Please design the sheet for the iron core of a nine-coil, three-phase outrunner stator. The finished core is 11 mm across and 4 mm high, and we need 50,000 cores a year.

All sizes are from the core's axis. Inside, the core is glued onto a 5.17 mm tube with a flat 2.41 mm from the axis, which must set its angle. Outside, twelve magnets turn at 5.68 mm radius. The field alternates at 6,300 Hz, and each tooth carries a peak flux of 6.8 µWb.

Each tooth gets six turns of wire, 0.39 mm over the enamel, in two layers. They are wound in place through the slot mouths after 0.08 mm of insulation has gone onto the iron.

At 6,300 Hz eddy loss decides the thickness. It grows with the square, so the sheet is 0.2 mm electrical steel, twenty to a core. At a million a year it is stamped in a progressive die.

The stems are 1.1 mm wide: 6.8 µWb over 1.1 × 4 mm is 1.55 T. Making them wider would take room from the wire.

The yoke is 6.2 mm outside and 0.5 mm wide, which is too narrow. Neighbouring teeth peak a third of a cycle apart, so it carries up to 1/√3 of a tooth's flux: 3.93 µWb over 0.5 × 4 mm is 1.96 T, and the steel saturates near 2 T. Before the die is made, the yoke must grow to 6.4 mm outside. At 0.6 mm wide it carries 1.64 T, and the insulated slot is still 1.64 mm deep, where the inner layer's four turns take 1.56 mm.

Shoes spread the teeth toward the magnets and keep the outermost turn in. The slot mouths are 0.9 mm, or 0.74 mm once insulated, so a 0.39 mm wire passes. Inner corners of the slots have 0.1 mm radii for the punch.

The bore is 5.2 mm, which leaves 0.015 mm a side for glue. Its flat, 2.45 mm from the axis, lies under one tooth and lines up every sheet with the tube.

The model, in CadQuery:

```python
"""Stator lamination."""

from math import cos, radians, sin, sqrt
import cadquery as cq

TEETH = 9
STATOR_D = 11.0
STATOR_BORE = 5.2
BORE_FLAT_X = 2.45  # under the first tooth: it clocks the sheets on the arbor, and the stator on the tube
YOKE_D = 6.2
TOOTH_W = 1.1
SHOE_X = 5.0  # underside of the tooth's shoe
SLOT_OPENING = 0.9
PUNCH_R = 0.1
LAMINATION_T = 0.2
TOOTH_PITCH = 360 / TEETH


def tooth_side(x):
    """The point at x along a tooth, on its side that faces the slot along +X."""
    a = radians(TOOTH_PITCH / 2)
    return (x * cos(a) + TOOTH_W / 2 * sin(a), x * sin(a) - TOOTH_W / 2 * cos(a))


def slot_cutter():
    """One winding slot along +X, between two teeth, open past the rim."""
    a = radians(TOOTH_PITCH / 2)
    upper = [
        tooth_side(sqrt((YOKE_D / 2) ** 2 - (TOOTH_W / 2) ** 2)),
        tooth_side(SHOE_X),
        ((SHOE_X - SLOT_OPENING / 2 * sin(a)) / cos(a), SLOT_OPENING / 2),
        (STATOR_D / 2 + SLOT_OPENING / 2, SLOT_OPENING / 2),
    ]
    lower = [(x, -y) for x, y in upper]
    return (
        cq.Workplane("XY")
        .polyline(lower + upper[::-1])
        .threePointArc((YOKE_D / 2, 0), lower[0])
        .close()
        .extrude(LAMINATION_T)
        .edges("|Z")
        .filter(lambda e: e.Center().x < STATOR_D / 2)
        .fillet(PUNCH_R)
    )


# A yoke with nine teeth, the first along +X
lamination = cq.Workplane("XY").circle(STATOR_D / 2).extrude(LAMINATION_T)
slot = slot_cutter()
for i in range(TEETH):
    lamination = lamination.cut(slot.rotate((0, 0, 0), (0, 0, 1), (i + 0.5) * TOOTH_PITCH))

# Bore with a flat
flat_y = sqrt((STATOR_BORE / 2) ** 2 - BORE_FLAT_X**2)
bore = (
    cq.Workplane("XY")
    .moveTo(BORE_FLAT_X, -flat_y)
    .lineTo(BORE_FLAT_X, flat_y)
    .threePointArc((-STATOR_BORE / 2, 0), (BORE_FLAT_X, -flat_y))
    .close()
    .extrude(LAMINATION_T)
)

result = lamination.cut(bore)
```
